Background: each handle lug of a tinned copper pail is held to the neck by two of these. The pail is used over a fire, and can be filled above them.

Requirements, measured along the hole from the lug's outer face:
- The hole is 5.2 mm in diameter and runs through 12.45 mm of brass, then 1 mm of copper wall, 13.45 mm in all.
- The outer end has a sink 9.5 mm across with a 118 degree seat, whose wide edge lies 1.5 mm down. The lug's face is 17 degrees off square to the hole.
- The inner wall is square to the hole and hollow, with a radius of about 93 mm.
- In the proof test each carries 50 N across its axis and about 80 N along it.
- The inside must be easy to wipe, and able to be sealed with tin.
- It is fitted from inside, with the lug and wall already in place.
- 2,000 a year.

Soft copper can be peened cold without cracking the brass, and takes tin for the seal. I turn it from bar with the head finished; 2,000 a year don't pay for a heading tool.

The head is 11 mm across and 2 mm high, with a 1.5 mm edge radius for wiping. Its underside slopes back 0.13 mm toward the edge, to follow the hollow wall. It bears on about 74 mm², so 80 N presses with only 1.1 MPa.

The form is the rivet as set. The 5 mm shank has swollen to fill the 5.2 mm hole, where 50 N makes a shear of 2.4 MPa. The outer end is upset to 7.5 mm on the sink's cone, which locks it, and stands 0.8 mm above the face on the axis. Because that face slopes, a hammer facet at 25 degrees brings the end's lower side down toward it.

The model, in OpenSCAD:

```openscad
// Rivet.

$fn = 96;

WALL = 1;  // spinning thins the side to about 0.8; it is drawn even
RIM_D = 200;
WIRE_D = 8;  // steel hoop inside the rolled rim
ROLL_R = WIRE_D / 2 + WALL;
WIRE_R = RIM_D / 2 - ROLL_R;
NECK_LEAN = 17;
NECK_R = WIRE_R - WIRE_D / 2 * cos(NECK_LEAN);
GRIP = 13.45;
HOLE_D = 5.2;
// sunk into the lobe with a drill's point, in line with the hole
SINK_D = 9.5;
SINK_DEPTH = 1.5;
SINK_ANGLE = 118;
// the end that is upset in the sink, and how far it stands out
END_D = 7.5;
END_H = 0.8;
END_EDGE = 0.6;
// a hammer facet takes its lower side down toward the lug's face
FACET_Y = -1;
FACET_ANGLE = 25;
// inside the pail, backed all round by the lobe
HEAD_D = 11;
HEAD_H = 2;
HEAD_EDGE = 1.5;
HEAD_CROWN = (pow(HEAD_D, 2) - pow(HOLE_D, 2)) / 8 / NECK_R;  // its underside follows the hollow of the neck

function sink_z(d) = -SINK_DEPTH - (SINK_D - d) / 2 / tan(SINK_ANGLE / 2);
function quarter(center, r, start) =
    [for (i = [0 : $fn / 4]) let (a = start + i * 360 / $fn) center + r * [cos(a), sin(a)]];

throat = sink_z(HOLE_D);
lip = sink_z(END_D);

RIVET_HEAD = concat(
    [[0, -GRIP - HEAD_H]],
    quarter([HEAD_D / 2 - HEAD_EDGE, -GRIP - HEAD_H + HEAD_EDGE], HEAD_EDGE, -90),
    [[HEAD_D / 2, -GRIP - HEAD_CROWN]]
);  // radius, z

module rivet() {
    rotate_extrude()
        polygon(concat(
            RIVET_HEAD,
            [[HOLE_D / 2, -GRIP], [HOLE_D / 2, throat], [END_D / 2, lip]],
            quarter([END_D / 2 - END_EDGE, END_H - END_EDGE], END_EDGE, 0),
            [[0, END_H]]
        ));
}

module facet() {
    translate([0, FACET_Y, END_H])
        rotate([FACET_ANGLE, 0, 0])
            translate([-HEAD_D, -HEAD_D, 0])
                cube([2 * HEAD_D, 2 * HEAD_D, HEAD_D]);
}

difference() {
    rivet();
    facet();
}
```
